The end of a telescope that the eye comes close to. It also houses a small dust shutter. Measure from the face toward the eye, inward; the shutter opens toward +x.

- Behind it is a tube of 31.6 mm, with a socket of 29.5 mm bore, 2.8 mm deep, starting at 4.5 mm. The joint is soldered.
- Light leaves in a 20° cone that narrows to 2.25 mm, 13 mm outside the face.
- Shutter: 14 mm wide, 0.8 mm thick, its outer side at 3.6 mm. Closed, it spans from x = −7 to a 35 mm circle.
- Its 2 mm peg points to the eye, moves from x = −2.5 to 7, and must stop there.
- A 27.4 mm cover plate lies at 4.5 mm, held by two M1.6 × 2 screws at y = ±11.
- Fingers may pull on this part with 200 N.
- No sharp edges near the eye. 200 a year.

Turned from C360 bar, then milled for the shutter.

The outside is 35 mm, so the closed shutter ends flush and the fingers get a 1.7 mm ledge over the tube. The edge toward the eye has a 2 mm radius. A dish narrows from 28 mm to the hole over 2.4 mm, giving the eye room and leaving 1.2 mm of brass in front of the shutter. Left square, the edges of the hole and of the peg's notch would be sharp where they meet the dish, which the brief forbids, so both are broken by 0.2 mm: the hole's in turning, the notch's after milling, with a 90° cutter that follows the dish's slope. The hole's wall in front of the shutter is then 1 mm deep.

The cone of light is widest at 4.5 mm depth, about 8.4 mm, so the hole is 9 mm. The channel is 14.15 mm wide and 0.9 mm deep, open at one side. A 2.5 mm notch ends at x = 8, where the peg's flank stops.

A spigot, 29.4 mm across and 2.5 mm long, fits the socket; its 27.8 mm recess takes the cover plate. The channel cuts through part of the spigot and leaves about 194 mm² of soldered wall, so 200 N makes about 1 MPa.

The model, in CadQuery:

```python
"""Eye cap. The eyecup's dished end. z = 0 at the face toward the eye."""

import cadquery as cq

SEAM = 0.1
SHUTTER_PLAY = 0.15
PITCH = 0.5
EDGE = 0.2  # break of the edges near the eye
CAP_D = 66
SPIGOT_L = 2.5
EYE_RECESS = 27.8
SHUTTER_R = 1.5
CHANNEL_H = 0.9
NOSE = 2.5
LAP = 0.5
PEG_D = 2
NOTCH_W = 2.5
PAN_M = 1.6
PAN_PITCH, TAPPED, DRILLED = 0.35, 2, 2.6
EYE_SCREWS = [(0, -11), (0, 11)]
RIM_R = 0.4
SMALL_D = 30
EYE_CAP_D = 35
EYE_CAP_T = 4.5
EYE_CAP_R = 2
EYE_HOLE = 9
DISH_D = 28
DISH_H = 2.4
DISH_SLOPE = 2 * DISH_H / (DISH_D - EYE_HOLE)
EYE_SHUTTER_W = 14
EYE_HORNS = 7


def peg_x(opening):
    """Where the peg of a closed shutter stands, with room for a fingernail behind it."""
    return NOSE - LAP - opening / 2


def stroke(opening):
    """How far a shutter slides until its nose is clear of the opening."""
    return opening + LAP


def notch_x(opening):
    """The centre of the notch's round end, which stops the peg of an open shutter."""
    return peg_x(opening) + stroke(opening) + (PEG_D - NOTCH_W) / 2


def channel(body, opening, width, horns, back, screws):
    """The shutter's way out through the side, the notch for its peg and the tapped holes for its plate."""
    way = (
        cq.Workplane("XY", origin=(-horns, 0, back - CHANNEL_H))
        .box(CAP_D, width + SHUTTER_PLAY, CHANNEL_H + SPIGOT_L, centered=(False, True, False))
        .edges("|Z")
        .fillet(SHUTTER_R)
    )
    notch = (
        cq.Workplane("XY")
        .center(notch_x(opening) / 2, 0)
        .slot2D(notch_x(opening) + NOTCH_W, NOTCH_W)
        .extrude(back)
    )
    holes = cq.Workplane("XY", origin=(0, 0, back)).pushPoints(screws)
    tapped = holes.circle(PAN_M / 2).extrude(-TAPPED)
    drilled = holes.circle((PAN_M - PAN_PITCH) / 2).extrude(-DRILLED)
    return body.cut(way).cut(notch).cut(tapped).cut(drilled)


milled = True

body = (
    cq.Workplane("XY")
    .circle(EYE_CAP_D / 2)
    .extrude(EYE_CAP_T)
    .faces("<Z")
    .edges()
    .fillet(EYE_CAP_R)
    .faces(">Z")
    .edges()
    .fillet(RIM_R)
)

spigot = (
    cq.Workplane("XY", origin=(0, 0, EYE_CAP_T))
    .circle((SMALL_D - PITCH - SEAM) / 2)
    .circle(EYE_RECESS / 2)
    .extrude(SPIGOT_L)
)

# The dish and the eye hole, with the edge between them broken
dish = (
    cq.Workplane("XZ")
    .polyline(
        [
            (0, 0),
            (DISH_D / 2, 0),
            (EYE_HOLE / 2 + EDGE, DISH_H - EDGE * DISH_SLOPE),
            (EYE_HOLE / 2, DISH_H + EDGE),
            (EYE_HOLE / 2, EYE_CAP_T),
            (0, EYE_CAP_T),
        ]
    )
    .close()
    .revolve(360, (0, 0, 0), (0, 1, 0))
)

body = body.union(spigot).cut(dish)
if milled:
    body = channel(body, EYE_HOLE, EYE_SHUTTER_W, EYE_HORNS, EYE_CAP_T, EYE_SCREWS)

    # A 90° cutter follows the dish's slope and breaks the notch's edge
    notch_end = notch_x(EYE_HOLE) + NOTCH_W / 2
    notch_l = notch_end + NOTCH_W / 2
    slope = cq.Plane(
        origin=(notch_end, 0, (DISH_D / 2 - notch_end) * DISH_SLOPE),
        xDir=(1, 0, -DISH_SLOPE),
        normal=(DISH_SLOPE, 0, 1),
    )
    cutter = (
        cq.Workplane(slope)
        .workplane(offset=-EDGE)
        .center(-notch_l / 2, 0)
        .slot2D(notch_l + 4 * EDGE, NOTCH_W + 4 * EDGE)
        .workplane(offset=3 * EDGE)
        .slot2D(notch_l - 2 * EDGE, NOTCH_W - 2 * EDGE)
        .loft(ruled=True)
    )
    body = body.cut(cutter)

result = body
```
